Cooling air for power electronics crosses a cabinet through a duct. One of these plates closes each end of the duct and carries two fans.

Datum: the plate's outer face at shelf level, mid-duct; in mm.
- The plate leans inward by 1.3 degrees, parallel to the cabinet's side.
- Duct: walls 300 apart inside, 182 high, each with a 30 mm flange turned outward on the shelf.
- Shelf screws: M5, 22 inward, 135 to each side.
- Fans: two of 120 x 38, 340 g each, on the inner face, centres 62 to each side and 83 up; M4 holes 105 apart, screws from inside.
- A foam frame, 470 x 166 with a 12 mm border, seals on the outer face from the shelf up.
- Dusty, humid air; vehicle shocks of 3 g.
- 200 a year.

Two fans at 3 g pull with only 20 N, so 2 mm aluminium sheet is ample; it also takes the clinch nuts that the long M4 screws need, since nobody can reach a loose nut outside.

The outer foam frame sets the width: the panel is 480 mm, 5 more than the foam on each side. That is wider than the duct, so the foot is narrower, 294 mm, and slips between the duct's walls with 3 mm to spare on each side. The wide part begins 5 mm up: the walls' 2 mm thick flanges stay 3 mm clear, and the edge is still above the bend, which ends about 4 mm up. It begins no higher because the foam starts at the shelf: for 88 mm at each end 7 mm of its 12 mm lower border bears on the sheet, where a start 8 mm up would leave only 4 mm.

One bend joins foot and panel. It is made 1.3 degrees past square, so the face lies parallel to the cabinet's side and the foam is squeezed evenly wherever it bears.

Each fan has a 114 mm hole for its air; a 10 mm web remains between the two. The foot has two 5.5 mm holes for the shelf screws. The sheet stays bare.

CAD program (OpenSCAD, mm):

```openscad
// Fan plate. It leans with the side panel; the origin lies at its foot, on its outer face.

$fn = 96;

BOTH = [1, -1];  // left, right
CLEAR_M5 = 5.5;  // clearance hole
LEAN = 1.3;
LOUVRE_L = 450;
SHEET_T = 2;
CLINCH_M4 = 5.4;  // hole for a clinch nut
SHELF_T = 3;
SHELF_Z = [780, 1140];
POWER = [460, 300, 88];
FAN = [120, 38];
FAN_HOLES = 105;
FAN_Z = 1226;

DUCT_H = 182;
FAN_PITCH = 124;
FAN_H = FAN_Z - SHELF_Z[1] - SHELF_T;
COLLAR_L = LOUVRE_L + 20;

FOOT_L = 32;
FOOT_W = POWER[1] - 6;
PLATE_Z = 5;
BEND_R = SHEET_T;  // inner radius
eps = 1;

function arc(c, r, from, to, n = 24) =
    [for (i = [0 : n]) let (a = from + (to - from) * i / n) c + r * [cos(a), sin(a)]];

module rounded(w, h, r) {
    offset(r) offset(delta = -r) square([w, h], center = true);
}

// The section of the bent sheet: the foot and the leaning plate.
module section() {
    outer = BEND_R + SHEET_T;
    centre = [-outer * tan((90 + LEAN) / 2), outer];
    normal = [cos(LEAN), sin(LEAN)];
    top = (DUCT_H + eps) * [-sin(LEAN), cos(LEAN)];
    polygon(concat(
        [[-FOOT_L, 0]],
        arc(centre, outer, -90, LEAN),
        [top, top - SHEET_T * normal],
        arc(centre, BEND_R, LEAN, -90),
        [[-FOOT_L, SHEET_T]]
    ));
}

// The sheet seen square to the plate, with the fans' openings and bolt holes.
module front() {
    difference() {
        union() {
            // from 5 up: over the bend and the walls' flanges, yet behind the foam's lower border
            translate([0, (DUCT_H + PLATE_Z) / 2])
                rounded(COLLAR_L + 10, DUCT_H - PLATE_Z, 5);
            translate([-FOOT_W / 2, -eps])
                square([FOOT_W, PLATE_Z + 10]);
        }
        for (s = BOTH) translate([s * FAN_PITCH / 2, FAN_H]) {
            circle(d = FAN[0] - 6, $fn = 192);
            for (i = BOTH, j = BOTH)
                translate([i, j] * FAN_HOLES / 2) circle(d = CLINCH_M4);
        }
    }
}

difference() {
    intersection() {
        rotate([90, 0, 0])
            linear_extrude(COLLAR_L + 10 + 2 * eps, center = true) section();
        rotate([0, -LEAN, 0]) rotate([90, 0, 90])
            translate([0, 0, -FOOT_L - 5])
                linear_extrude(FOOT_L + 5 + eps) front();
    }
    for (s = BOTH)
        translate([-22, s * 135, -eps])
            cylinder(d = CLEAR_M5, h = SHEET_T + 2 * eps);
}
```
